One signal path of a flat-cable connector, from a cable conductor to a board pad. Sizes in mm from the board (z = 0) and the housing's rear face (y = 0).

- Grips, once shut: a cable 0.30 ±0.05 thick, bare side up, on a plastic wedge 0.75 thick. The wedge's underside rests at z 1.075; its full thickness starts at y 3.85.
- Wanted: 0.3 N or more on every cable. Wedge and contact each vary by ±0.02.
- Housing: a slot z 0.8–2.55, y 0.25–0.85, moulded to suit the strip, entered from the rear. In front of it, grooves 0.35 wide at z 0.65–1.40 and 1.70–2.45, with solid plastic between them from y 0.85. The cable's ceiling is at z 2.1 and starts at y 4.65.
- The housing's floor runs out to y 0, top z 0.8.
- Pad: 0.6 x 2, behind the housing.
- 0.5 A, 20 milliohms at most; 250 °C reflow; 85 °C service.
- 32,000,000 a year.

Thirty-two million a year calls for a flat blank from a progressive die, with no bends. Phosphor bronze gives the spring; nickel and tin give the solderable surface. Strip 0.25 mm thick leaves 0.05 mm on each side in the grooves.

The part is a fork, so the clamping force stays in the metal. Its points are 0.83 mm apart, and cable and wedge spread them 0.22 mm. Tolerances take up to 0.09 mm of that, leaving 0.13 mm. At an estimated 2.8 N/mm that is still 0.36 N.

That holds only when new. In long service at 85 °C phosphor bronze loses some 5–10% of its force, which leaves 0.33–0.35 N and meets the 0.3 N wanted. Points 0.85 mm apart would give 0.31 N new, but only 0.28–0.29 N after that loss. With no cable in, the lower points lift the wedge 0.01 mm off its z 1.075, which the slider's 0.1 mm of play allows.

Each arm tapers from 0.42 mm deep at the root to about 0.15 mm, which spreads the bending along it; the roots are rounded 0.2 mm. The points sit at y = 4.2, over the wedge's full thickness, with 30° flanks. The upper nose stays just above the cable's ceiling, so the cable's edge can't catch it.

Barbs 0.1 mm high bite the slot's top and bottom, and the crotch stops on the plastic between the grooves. The tail steps down over the floor's edge to the pad.

The part in CadQuery (millimetres):

```python
"""Contact."""

from math import cos, radians, sin, tan
import cadquery as cq

CABLE_T = 0.3
PLAY = 0.1  # above the upper arm's root, in its groove
SQUEEZE = 0.22  # wedge and cable spread the fork so far, half on each arm, with about 0.6 N
BITE, BARB_L = 0.1, 0.25  # height and length of the barbs
RAMP = 30  # flanks of the points, in degrees
CORNER_R = 0.12  # stamped corners
FLOOR_Z = 0.8
RECESS = 0.25
LIP_Z = 2.55
SLOT_Z, BRIDGE_Y = LIP_Z, 0.85
GROOVE_LOW = 0.65
GROOVE_HIGH = 2.45
GROOVE_Z = (GROOVE_LOW + GROOVE_HIGH) / 2
CONTACT_T = 0.25
TAIL_Y, TAIL_H, RISER_Y = -2.0, 0.4, -0.6
SHOULDER_Y, SHOULDER_Z, NECK_Y = 0.1, 2.05, 0.4
FORK_DROP = 0.05  # the gap lies so far below the grooves' middle, to suit a ceiling that keeps the cable's edge below the upper nose
BASE_BARB_Y = 0.55
SPRING_ROOT, SPRING_ROOM = 0.42, 0.23  # a spring arm's depth at its root, and the room behind its nose
POINT_Y, POINT_H, POINT_R, NOSE_R, FORK_R = 4.2, 0.12, 0.2, 0.06, 0.2
TONGUE_T = 0.75
FORK_GAP = TONGUE_T + CABLE_T - SQUEEZE


def slope(angle):
    return tan(radians(angle))


def mirrored(corners, middle):
    """The corners mirrored about the height middle, last one first."""
    return [(y, 2 * middle - z, *radius) for y, z, *radius in reversed(corners)]


def barb(y, z, way):
    """Corners of a saw tooth on the edge at z, from its ramp to its steep back at y; way -1 turns it half round."""
    return [(y + way * BARB_L, z), (y, z + way * BITE), (y, z)]


def outline(corners):
    """A polygon; a corner's third number is its radius."""
    shape = cq.Workplane("YZ")
    points = [cq.Vector(c[0], c[1]) for c in corners]
    for i, corner in enumerate(corners):
        point, radius = points[i], corner[2] if corner[2:] else 0
        before = (points[i - 1] - point).normalized()
        after = (points[(i + 1) % len(points)] - point).normalized()
        half = before.getAngle(after) / 2
        start = point + before * (radius / tan(half))
        shape = shape.lineTo(start.x, start.y) if i else shape.moveTo(start.x, start.y)
        if radius:
            middle = point + (before + after).normalized() * (radius / sin(half) - radius)
            end = point + after * (radius / tan(half))
            shape = shape.threePointArc((middle.x, middle.y), (end.x, end.y))
    return shape.close()


def contact_edges():
    """Corners in y and z of the contact's underside, of its fork and of its back."""
    r, heel, step = CORNER_R, RISER_Y + TAIL_H, FLOOR_Z + TAIL_H
    # A barbed base, and two spring arms that taper to their points
    point, nose = GROOVE_Z + FORK_GAP / 2, GROOVE_HIGH - SPRING_ROOM

    def tip(drop):
        """Neck, point and nose of an arm; its point reaches drop further into the gap."""
        apex = point - drop + POINT_R - POINT_R / cos(radians(RAMP))  # where the point's flanks meet
        return [(POINT_Y - (point + POINT_H - apex) / slope(RAMP), point + POINT_H, r), (POINT_Y, apex, POINT_R),
                (POINT_Y + (nose - apex) / slope(RAMP), nose, NOSE_R)]

    roots = [(BRIDGE_Y, FLOOR_Z + SPRING_ROOT, FORK_R), (BRIDGE_Y, GROOVE_HIGH - PLAY - SPRING_ROOT, FORK_R)]
    grip = [(BRIDGE_Y, SLOT_Z), *barb(BASE_BARB_Y, SLOT_Z, 1)]
    lower_grip = mirrored(grip + barb(RECESS, SLOT_Z, 1), (FLOOR_Z + SLOT_Z) / 2)
    # The tail steps down twice from the base
    underside = [(TAIL_Y, 0, r), (heel, 0, 2 * r), (heel, FLOOR_Z, r), *lower_grip]
    back = [(BRIDGE_Y, GROOVE_HIGH - PLAY), *grip, (NECK_Y, SLOT_Z, r), (NECK_Y, SHOULDER_Z, r), (SHOULDER_Y, SHOULDER_Z, r),
            (SHOULDER_Y, step, 2 * r), (RISER_Y, step, 2 * r), (RISER_Y, TAIL_H, 2 * r), (TAIL_Y, TAIL_H, r)]
    return underside, mirrored(tip(-FORK_DROP), GROOVE_Z) + roots + tip(FORK_DROP), back


underside, fork, back = contact_edges()
result = outline(underside + fork + back).extrude(CONTACT_T / 2, both=True)
```
